Closes the left, top and front of a plug-in power supply (68 × 185 × 40.4 mm) whose 0.8 mm steel base forms floor, right wall and rear panel. Origin: lower front left corner; x right, y rear, z up.

Requirements:
- Base threads: left y/z 8.5/8.5 and 163/8.5 (M2.5); rear x/z 17.6/35.6 (M2.5); top x/y 63.4/146.6 (M3). An M2.5 screw enters through the right wall at y/z 4.1/28 and needs a thread.
- The right wall's top is 4 lower from the front to y 29, for the bay's key, and 0.8 lower from y 101 to 151.
- Latch on the left wall: 2 mm fixings at y/z 119/24, 131/20, 131/28.5; its 0.8 mm catch passes outward at y 172–180, z 36–36.8.
- Fan, 40 square, fills x 25.7–65.7, y 156–184, up to z 40.2.
- Card edge leaves the front below z 5.6.
- Rear: the latch's arm leaves at x 2.6–10, z 36–36.8, and swings as far as x 13.2; a status light, 4.8 across, sits at x/z 22.9/35.2; the inlet's flange reaches z 32.75.
- Bay key: upper right front corner, 2.6 × 2.8 × 27.
- Front admits 3.7 l/s but no finger.
- Label 50.4 × 123 below the surface.
- Nothing proud outside; 300,000 a year.

One blank of 0.8 mm galvanised steel, folded in a progressive die, gives top, left wall and front grille. The grille starts at z 7, above the card edge, and has 16 windows of 13.4 × 6.3: about 1,350 mm² for air, too low for a finger.

The top is cut away over the fan, since a sheet above it would pass 40.4. A short flap ahead of the fan slopes down 15° to guide the air.

A step 3 wide, 3.2 deep and 28 long passes the key. On the right a flat tab stands behind the base's wall and keeps it from being pushed in; it doesn't hold the top down, which is left to the screws at y 4.1 and 146.6. The grille's side flange carries a drawn M2.5 collar for the screw from the right; a rear lip takes the screw at the panel and holds its top.

Screws and rivets sit in countersinks. The catch's slot leaves 0.4 mm all round. The label lies in a seat 0.2 deep, where the bay can't scrape it.

CAD program (FreeCAD, mm):

```python
"""Cover."""

import math

import FreeCAD as App
import Part
from FreeCAD import Vector

W, L, H = 68, 185, 40.4
T, R = 0.8, 0.8  # sheet, inner bend radius
B = T + R  # what a bend takes of each face
EDGE_R, RELIEF = 0.4, 1  # least corner of a punch, width of a bend relief
KEY_X, KEY_L, KEY_DROP, KEY_GAP = 65, 28, 3.2, 2  # step that passes the bay's key
SEAM, LAP_Y = 0.2, 101  # the top lies beside the right wall up to LAP_Y, then on it
TAB_Y, TAB_WINDOW, TAB_Z = (56, 66), (60, 64.4), 35  # the cover's tab behind the right wall
GRILLE_Z, WINDOW, WINDOW_PITCH, WINDOWS_AT = 7, (13.4, 6.3), (14.7, 7.3), (33.5, 22.8)
FLANGE_Z, FLANGE_L, FLANGE_SLOT = (23.8, 36), 7.5, 4  # the grille's screw flange
SIDE_SCREW = (4.1, 28)
TOP_SCREW = (63.4, 146.6)
LEFT_SCREWS, LEFT_SCREW_Z = (8.5, 163), 8.5
REAR_LIP_X, REAR_LIP_Z, REAR_SCREW = (13.8, 20.3), (37.7, 32.9), (17.6, 35.6)  # the cover's lip holds the panel's top
FAN_GAP_X, FAN_GAP_Y = 25.3, 150.2  # cut-out of the top for the fan
GUIDE_X, GUIDE_L, SLOPE = (27.5, 66), 5.2, 15  # air guide in front of the fan; it and the hood slope down
HOOD_X, HOOD_ROOT, HOOD_L = (0.4, 12), 9.6, 3.6  # hood over the latch arm
LABEL_AT = (34.2, 66.5)
SEAT = (52, 125.6)
SEAT_DEPTH = 0.2
M3_HEAD, M25_HEAD, RIVET_HEAD, SINK_DEPTH = 5.4, 4.2, 3.2, 0.5  # flush heads and their countersinks
COLLAR = {3: 1, 2.5: 0.8}  # height of the drawn and tapped collars
LEAF_T = 0.8
ARM_Z = 36
RIVETS = ((119, 24), (131, 20), (131, 28.5))
CATCH_Y = (172, 180)
CATCH_PLAY = 0.4

# directions of the sheets: u, v of an outline become the two named axes
XY = App.Rotation()
XZ = App.Rotation(Vector(1, 0, 0), 90)  # thickness towards -y
YZ = App.Rotation(Vector(1, 1, 1), 120)  # thickness towards +x


def outline(*corners):
    """A face from its corners, each (u, v) or (u, v, radius)."""
    points = [Vector(corner[0], corner[1], 0) for corner in corners]
    rounds = []
    for i, corner in enumerate(corners):
        radius = corner[2] if len(corner) == 3 else 0
        point = points[i]
        back = (points[i - 1] - point).normalize()
        ahead = (points[(i + 1) % len(points)] - point).normalize()
        # all corners are square
        middle = point + (back + ahead) * (radius * (1 - math.sqrt(0.5)))
        rounds.append((point + back * radius, middle, point + ahead * radius))
    edges = []
    for i, (start, middle, end) in enumerate(rounds):
        last = rounds[i - 1][2]
        if (start - last).Length > 1e-6:
            edges.append(Part.LineSegment(last, start).toShape())
        if len(corners[i]) == 3:
            edges.append(Part.Arc(start, middle, end).toShape())
    return Part.Face(Part.Wire(edges))


def rectangle(center, size, radius):
    """A face with four equal round corners."""
    (u, v), (du, dv) = center, (size[0] / 2, size[1] / 2)
    return outline(
        (u - du, v - dv, radius), (u + du, v - dv, radius),
        (u + du, v + dv, radius), (u - du, v + dv, radius),
    )


def sheet(face, rotation, origin=(0, 0, 0)):
    """The face made a sheet thick and put in its place."""
    solid = face.extrude(Vector(0, 0, T))
    solid.Placement = App.Placement(Vector(*origin), rotation)
    return solid


def bend(start, end, toward, angle=90):
    """The radius of a bend: it begins on the side `toward` and turns right-handed about the line from start to end."""
    start, toward = Vector(*start), Vector(*toward)
    along = Vector(*end) - start
    inner, outer = start + toward * R, start + toward * (R + T)
    section = Part.Face(Part.makePolygon([inner, outer, outer + along, inner + along, inner]))
    return section.revolve(start, along, angle)


def countersink(body, down, head, points):
    """The body with countersinks for flush heads at points, going down into the sheet."""
    for point in points:
        at, radius = Vector(*point), head / 2 - SINK_DEPTH
        body = body.cut(Part.makeCylinder(radius, T, at, Vector(*down)))
        body = body.cut(Part.makeCone(head / 2, radius, SINK_DEPTH, at, Vector(*down)))
    return body


key_x, tab_x, edge, z, e = KEY_X - B, W - T - B, W - T - SEAM, H - B, EDGE_R

# top
notch = KEY_L + KEY_GAP
top = outline(
    (B, B), (key_x, B), (key_x, KEY_L), (key_x - T, KEY_L, e), (key_x - T, notch, e), (edge, notch, 1),
    (edge, TAB_Y[0] - RELIEF, e), (tab_x - e, TAB_Y[0] - RELIEF, e), (tab_x - e, TAB_Y[0], e), (tab_x, TAB_Y[0]), (tab_x, TAB_Y[1]),
    (tab_x - e, TAB_Y[1], e), (tab_x - e, TAB_Y[1] + RELIEF, e), (edge, TAB_Y[1] + RELIEF, e), (edge, LAP_Y), (W, LAP_Y, e),
    (W, FAN_GAP_Y, e), (GUIDE_X[0], FAN_GAP_Y), (GUIDE_X[0], FAN_GAP_Y - e, e), (FAN_GAP_X, FAN_GAP_Y - e, e), (FAN_GAP_X, L - R),
    (REAR_LIP_X[0], L - R), (REAR_LIP_X[0], L - R - e, e), (HOOD_ROOT, L - R - e, e), (HOOD_ROOT, L), (B, L),
)
cover = sheet(top, XY, (0, 0, H - T))

# the label's seat
seat = sheet(
    rectangle(LABEL_AT, (SEAT[0] + 2 * SEAT_DEPTH, SEAT[1] + 2 * SEAT_DEPTH), 2.5 + SEAT_DEPTH),
    XY, (0, 0, H - T - SEAT_DEPTH),
)
bottom = min(seat.Faces, key=lambda face: face.CenterOfMass.z)
seat = seat.makeChamfer(SEAT_DEPTH, bottom.Edges)
cover = cover.fuse(seat).cut(seat.translated(Vector(0, 0, T)))

# left wall with the slot for the catch
parts = [bend((B, B, z), (B, L, z), (-1, 0, 0))]
slot = rectangle(
    (sum(CATCH_Y) / 2, ARM_Z + LEAF_T / 2),
    (CATCH_Y[1] - CATCH_Y[0] + 2 * CATCH_PLAY, LEAF_T + 2 * CATCH_PLAY),
    0.4,
)
left_wall = outline((0, B, 1), (L, B, 1), (L, z), (0, z, e))
parts.append(sheet(left_wall, YZ).cut(sheet(slot, YZ)))

# keying step
parts.append(bend((key_x, B, z), (key_x, KEY_L, z), (0, 0, 1)))
riser = outline((B, z), (B, H - KEY_DROP + R), (KEY_L, H - KEY_DROP + R), (KEY_L, z))
parts.append(sheet(riser, YZ, (KEY_X - T, 0, 0)))
parts.append(bend((KEY_X + R, B, H - KEY_DROP + R), (KEY_X + R, KEY_L, H - KEY_DROP + R), (0, 0, -1)))
tread = outline((KEY_X + R, e, e), (W, e, e), (W, KEY_L, 1), (KEY_X + R, KEY_L))
parts.append(sheet(tread, XY, (0, 0, H - KEY_DROP - T)))

# tab behind the right wall
for y0, y1 in ((TAB_Y[0], TAB_WINDOW[0]), (TAB_WINDOW[1], TAB_Y[1])):
    parts.append(bend((tab_x, y0, z), (tab_x, y1, z), (0, 0, 1)))
tab = outline((TAB_Y[0], z), (TAB_Y[0], TAB_Z, 1), (TAB_Y[1], TAB_Z, 1), (TAB_Y[1], z))
parts.append(sheet(tab, YZ, (W - 2 * T, 0, 0)))

# grille
parts.append(bend((B, B, z), (key_x, B, z), (0, 0, 1)))
notch = FLANGE_Z[0] - 1.5 * RELIEF
front = outline(
    (T + SEAM, GRILLE_Z, 1.5), (edge, GRILLE_Z, 1.5), (edge, notch, e), (tab_x - e, notch, e), (tab_x - e, FLANGE_Z[0], e), (tab_x, FLANGE_Z[0]),
    (tab_x, FLANGE_Z[1]), (KEY_X - T, FLANGE_Z[1], e), (KEY_X - T, z, e), (T + SEAM, z, e),
)
windows = []
for column in range(4):
    for row in range(4):
        center = (
            WINDOWS_AT[0] + (column - 1.5) * WINDOW_PITCH[0],
            WINDOWS_AT[1] + (row - 1.5) * WINDOW_PITCH[1],
        )
        windows.append(sheet(rectangle(center, WINDOW, 0.6), XZ, (0, T, 0)))
parts.append(sheet(front, XZ, (0, T, 0)).cut(windows))

# the grille's screw flange
for z0, z1 in ((FLANGE_Z[0], SIDE_SCREW[1] - FLANGE_SLOT / 2), (SIDE_SCREW[1] + FLANGE_SLOT / 2, FLANGE_Z[1])):
    parts.append(bend((tab_x, B, z0), (tab_x, B, z1), (0, -1, 0)))
flange = outline((B, FLANGE_Z[0]), (FLANGE_L, FLANGE_Z[0], 1.5), (FLANGE_L, FLANGE_Z[1], 1.5), (B, FLANGE_Z[1]))
parts.append(sheet(flange, YZ, (W - 2 * T, 0, 0)))

# rear lip, short over the light
parts.append(bend((FAN_GAP_X, L - R, z), (REAR_LIP_X[0], L - R, z), (0, 0, 1)))
(left, step), (short, low) = REAR_LIP_X, REAR_LIP_Z
lip = outline((left, z), (left, low, 1), (step, low, 1), (step, short, 1), (FAN_GAP_X, short, e), (FAN_GAP_X, z))
parts.append(sheet(lip, XZ, (0, L + T, 0)))

# air guide and hood
guide = outline((GUIDE_X[0], 0), (GUIDE_X[1], 0), (GUIDE_X[1], GUIDE_L, 1.5), (GUIDE_X[0], GUIDE_L, 1.5))
hood = outline(
    (B, 0), (HOOD_ROOT, 0), (HOOD_ROOT, RELIEF, e), (HOOD_X[1], RELIEF, e),
    (HOOD_X[1], HOOD_L, 1), (HOOD_X[0], HOOD_L, 1), (HOOD_X[0], RELIEF, e), (B, RELIEF, e),
)
for face, x0, x1, y in ((guide, *GUIDE_X, FAN_GAP_Y), (hood, B, HOOD_ROOT, L)):
    parts.append(bend((x1, y, z), (x0, y, z), (0, 0, 1), SLOPE))
    flap = sheet(face, XY, (0, y, z + R))
    parts.append(flap.rotated(Vector(0, y, z), Vector(1, 0, 0), -SLOPE))

# collar of the side screw
parts.append(Part.makeCylinder((2.5 + T) / 2, COLLAR[2.5], Vector(W - 2 * T, *SIDE_SCREW), Vector(-1, 0, 0)))
cover = cover.multiFuse(parts).removeSplitter()
cover = cover.cut(Part.makeCylinder(2.5 / 2, T + COLLAR[2.5], Vector(W - T, *SIDE_SCREW), Vector(-1, 0, 0)))

# countersinks
cover = countersink(cover, (0, 0, -1), M3_HEAD, [(*TOP_SCREW, H)])
cover = countersink(cover, (1, 0, 0), M25_HEAD, [(0, y, LEFT_SCREW_Z) for y in LEFT_SCREWS])
cover = countersink(cover, (0, -1, 0), M25_HEAD, [(REAR_SCREW[0], L + T, REAR_SCREW[1])])
cover = countersink(cover, (1, 0, 0), RIVET_HEAD, [(0, y, up) for y, up in RIVETS])

result = cover
Part.show(result)
```
